A pupil who holds a rover's wheel puts the drive's full 0.147 N m through this piece, the last gear of the train and the shaft that carries the wheel. Measured from its lower face, it turns on a fixed 1.2 mm pin that ends at 3.6 mm; it is driven by an 8-tooth pinion of module 0.4 and 28 degrees, shifted by +0.3 modules, 5.4 mm away and in reach up to 4.2 mm; it runs in a 5.1 mm bore of the cover from 4.5 to 6.3 mm; and the wheel's hub starts at 6.6 mm, with a socket, 3.4 mm deep, for the 21-tooth micro-servo spline, 4.8 mm across, and a 2 mm tapping screw whose tip reaches down to 5.5 mm. The floor loads the wheel with 2 N at 10.4 mm, pushes on the wheel must not jam the gears below, and 8,000 are needed a year.

Gear, journal and spline are one acetal moulding, because any joint between them would have to carry the full torque inside 5 mm.

The 5.4 mm centre distance gives 19 teeth at module 0.4. At stall they carry 0.147 / 0.0038 = 39 N, so the face uses all of the 4.2 mm on offer. Above it come a thrust collar, 6.6 mm wide and 0.2 mm high, a 5 mm journal with 0.1 mm of play, and the spline, which ends at 10 mm.

The bore for the pin is blind, and its floor rests on the pin's end. A push on the wheel goes into the steel pin and not through the stack of gears. From the other end a 1.6 mm pilot hole, 5.2 mm deep, takes the wheel's screw with 4.5 mm of grip, and 1.2 mm of solid acetal remains between the two holes.

The three gates sit in wells in the lower face, so their stubs touch nothing.

CAD program (FreeCAD, mm):

```python
"""Output gear."""

import math
import FreeCAD as App
import Part
from FreeCAD import Vector

LEAD_IN = 0.3
SPLINE_TEETH = 21
SPLINE_D = 4.8
SPLINE_ROOT = 4.3
CASE_SEAM = 14.4
TURRET_TOP = 26.2
SHAFT_TOP = 29.9
JOURNAL_D = 5
RUN_PLAY = 0.04
OUTPUT_PIN = 1.2
OUTPUT_FOOT = 9.5
PIN_L = 14
THRUST_SEAT_H = 0.25
STAGES = [(0.2, 10, 44), (0.2, 14, 40), (0.3, 10, 26), (0.4, 8, 19)]
TOOTH_FORMS = [(25, 0.45, 1.3, 0.7), (25, 0.35, 1.25, 0.75), (28, 0.35, 1.2, 0.75), (28, 0.3, 1.15, 0.8)]
TIP_CLEAR, ROOT_ROUND, TOOTH_THINNING = 0.25, 0.3, 0.02  # the first two in modules
WHEEL_FACES, WHEEL_GAP, END_PLAY = [1, 1.2, 2.1, 4.2], 0.3, 0.05
GATES, GATE_RS, GATE_WELL, GATE_STUB = 3, [2.7, 2.7, 2.1, 2.1], (1.6, 0.3), (0.6, 0.2)  # a ring of gates for each wheel
THRUST_D = 6.6
SCREW_PILOT = 1.6
SCREW_PILOT_L = 5.2
WHEEL_ZS = [CASE_SEAM + THRUST_SEAT_H + END_PLAY + WHEEL_GAP * k + sum(WHEEL_FACES[:k]) for k in range(4)]
SIDES = (1, -1)


def polar(radius, degrees, z=0):
    return Vector(radius * math.cos(math.radians(degrees)), radius * math.sin(math.radians(degrees)), z)


def gear_radii(stage, wheel):
    """Pitch, tip and root radius of a stage's wheel (1) or pinion (0)."""
    module, *teeth = STAGES[stage]
    addenda, pitch = TOOTH_FORMS[stage][2:], module * teeth[wheel] / 2
    return pitch, pitch + module * addenda[wheel], pitch - module * (addenda[not wheel] + TIP_CLEAR)


def gear_face(stage, wheel):
    """Involute teeth with round roots; each flank is one arc through three points of the involute. A wheel's tooth faces its pinion's gap."""
    module, teeth = STAGES[stage][0], STAGES[stage][1 + wheel]
    angle, shift = math.radians(TOOTH_FORMS[stage][0]), TOOTH_FORMS[stage][1] * SIDES[wheel]
    pitch, tip, root = gear_radii(stage, wheel)
    base, foot = pitch * math.cos(angle), root + ROOT_ROUND * module
    involute = lambda r: math.sqrt((r / base) ** 2 - 1) - math.acos(base / r)
    half = lambda r: math.degrees((math.pi / 2 + 2 * shift * math.tan(angle) - TOOTH_THINNING / module) / teeth + involute(pitch) - involute(r))
    low, step = max(base + 0.01, foot), 360 / teeth
    flank = (low, (2 * low + tip) / 3, tip)
    clock = (0 if stage == 2 else 180) + (0 if wheel else 180 + step / 2)
    edges = []
    for k in range(teeth):
        mid = clock + k * step
        rise = [polar(r, mid - half(r)) for r in flank]
        fall = [polar(r, mid + half(r)) for r in flank[::-1]]
        gap = [polar(foot, mid + half(low)), polar(root, mid + step / 2), polar(foot, mid + step - half(low))]
        edges += [Part.Arc(*rise).toShape(), Part.makeLine(rise[-1], fall[0]), Part.Arc(*fall).toShape()]
        if low > foot:
            edges.append(Part.makeLine(fall[-1], gap[0]))
        edges.append(Part.Arc(*gap).toShape())
        if low > foot:
            edges.append(Part.makeLine(gap[-1], polar(low, mid + step - half(low))))
    return Part.Face(Part.Wire(edges))


def spline_face(z):
    step = 360 / SPLINE_TEETH
    tooth = ((SPLINE_ROOT, -0.38), (SPLINE_D, -0.14), (SPLINE_D, 0.14), (SPLINE_ROOT, 0.38))
    points = [polar(d / 2, step * (k + share), z) for k in range(SPLINE_TEETH) for d, share in tooth]
    return Part.Face(Part.makePolygon(points + points[:1]))


def bore(diameter, mouth, end):
    """A hole from z = mouth to z = end, with a lead-in at its mouth."""
    radius, depth = diameter / 2, abs(end - mouth)
    way = Vector(0, 0, 1 if end > mouth else -1)
    start = Vector(0, 0, mouth)
    lead_in = Part.makeCone(radius + LEAD_IN, radius, LEAD_IN, start, way)
    return lead_in.fuse(Part.makeCylinder(radius, depth - LEAD_IN, start + way * LEAD_IN, way))


def gear_wheel(stage):
    """A toothed disc with wells in its underside, in which the stubs of its pin gates stay sunk"""
    disc = gear_face(stage, 1).extrude(Vector(0, 0, WHEEL_FACES[stage]))
    turns = [360 / GATES * k for k in range(GATES)]
    wells = [Part.makeCylinder(GATE_WELL[0] / 2, GATE_WELL[1], polar(GATE_RS[stage], turn)) for turn in turns]
    stubs = [
        Part.makeCylinder(GATE_STUB[0] / 2, GATE_STUB[1], polar(GATE_RS[stage], turn, GATE_WELL[1] - GATE_STUB[1]))
        for turn in turns
    ]
    return disc.cut(wells).multiFuse(stubs)


base, face = WHEEL_ZS[3], WHEEL_FACES[3]
gear = gear_wheel(3).multiFuse([
    Part.makeCylinder(THRUST_D / 2, WHEEL_GAP - 2 * END_PLAY, Vector(0, 0, face)),
    Part.makeCylinder(JOURNAL_D / 2, TURRET_TOP + 2 * END_PLAY - base - face, Vector(0, 0, face)),
    spline_face(face).extrude(Vector(0, 0, SHAFT_TOP - base - face)),
]).removeSplitter()
# The bore's floor bears on the pin's end, which takes a push on the wheel past the other gears
gear = gear.cut(bore(OUTPUT_PIN + RUN_PLAY, 0, OUTPUT_FOOT + PIN_L - base))
gear = gear.cut(bore(SCREW_PILOT, SHAFT_TOP - base, SHAFT_TOP - base - SCREW_PILOT_L))

result = gear.removeSplitter()
Part.show(result)
```
